- One of the two long walls of the box-shaped stand under a palletizing robot.
- Datum: middle of the lower edge, at floor level.
- The stand's top plate, 744 mm long, rests on the wall at height 400.
- Two end walls, 10 mm thick and equally high, butt against the inner face. Their middle planes lie 345 mm either side of the datum.
- Four feet, 70 mm wide, bear on the outer face at ±110 and ±325. Each has holes for two M10 screws, entered from outside at heights 65 and 135.
- Worst load, when the robot runs into its stops: 17 kN vertically and 8 kN along the wall.
- At most 15 kg, so that one person can place it.
- Dry depot. 3,000 a year.

The wall has to carry modest forces and stay under 15 kg. A solid plate of 720 × 400 × 10 would weigh 22.6 kg. I laser-cut it from S235, which welds readily to the end walls and top. Six windows bring it to about 13 kg.

The windows are 170 mm wide in three bays of 220. This leaves upright posts behind all the feet's screws. The inner posts are 50 mm wide. Sharing 8 kN between four posts over the 150 mm lower windows gives 2,000 N × 75 mm / 4,167 mm³ = 36 MPa.

The 10 mm thickness gives an M10 screw one diameter of thread, so the feet need no nuts. The eight threads go right through. The length of 720 leaves a 10 mm ledge outside each end wall for a fillet weld. A row of twelve 16 mm holes runs under the top edge.

CAD program (CadQuery, mm):

```python
"""Pedestal side, drawn lying on its inner face: x runs along the wall, y up from the floor, z outward."""

import cadquery as cq

STAND_L = 720
STAND_H = 400
STAND_T = 10
STAND_BAY, STAND_POST, STAND_ROWS = 220, 50, ((295, 95, 42), (130, 150, 25))  # windows: height of the middle, height, corner radius
STAND_HOLE = 16
STAND_HOLE_H = STAND_H - 22
FOOT_Y = (-325, -110, 110, 325)
FOOT_BOLTS = (65, 135)
SIDE_TAPS = [(y, z) for y in FOOT_Y for z in FOOT_BOLTS]
SIDE_TAP_D = 10


def pedestal_wall(length, bays, bay):
    """A wall with two rows of windows and a row of holes under its top edge."""
    wall = cq.Workplane("XY").box(length, STAND_H, STAND_T, centered=(True, False, False))
    for middle, height, radius in STAND_ROWS:
        windows = (
            cq.Workplane("XY")
            .center(0, middle)
            .rarray(bay, 1, bays, 1)
            .rect(bay - STAND_POST, height)
            .extrude(STAND_T)
            .edges("|Z")
            .fillet(radius)
        )
        wall = wall.cut(windows)
    return (
        wall.faces(">Z")
        .workplane(origin=(0, STAND_HOLE_H, 0))
        .rarray(bay / 4, 1, 4 * bays, 1)
        .hole(STAND_HOLE)
    )


side = (
    pedestal_wall(STAND_L, 3, STAND_BAY)
    .faces(">Z")
    .workplane(origin=(0, 0, 0))
    .pushPoints(SIDE_TAPS)
    .hole(SIDE_TAP_D)
)

result = side
```
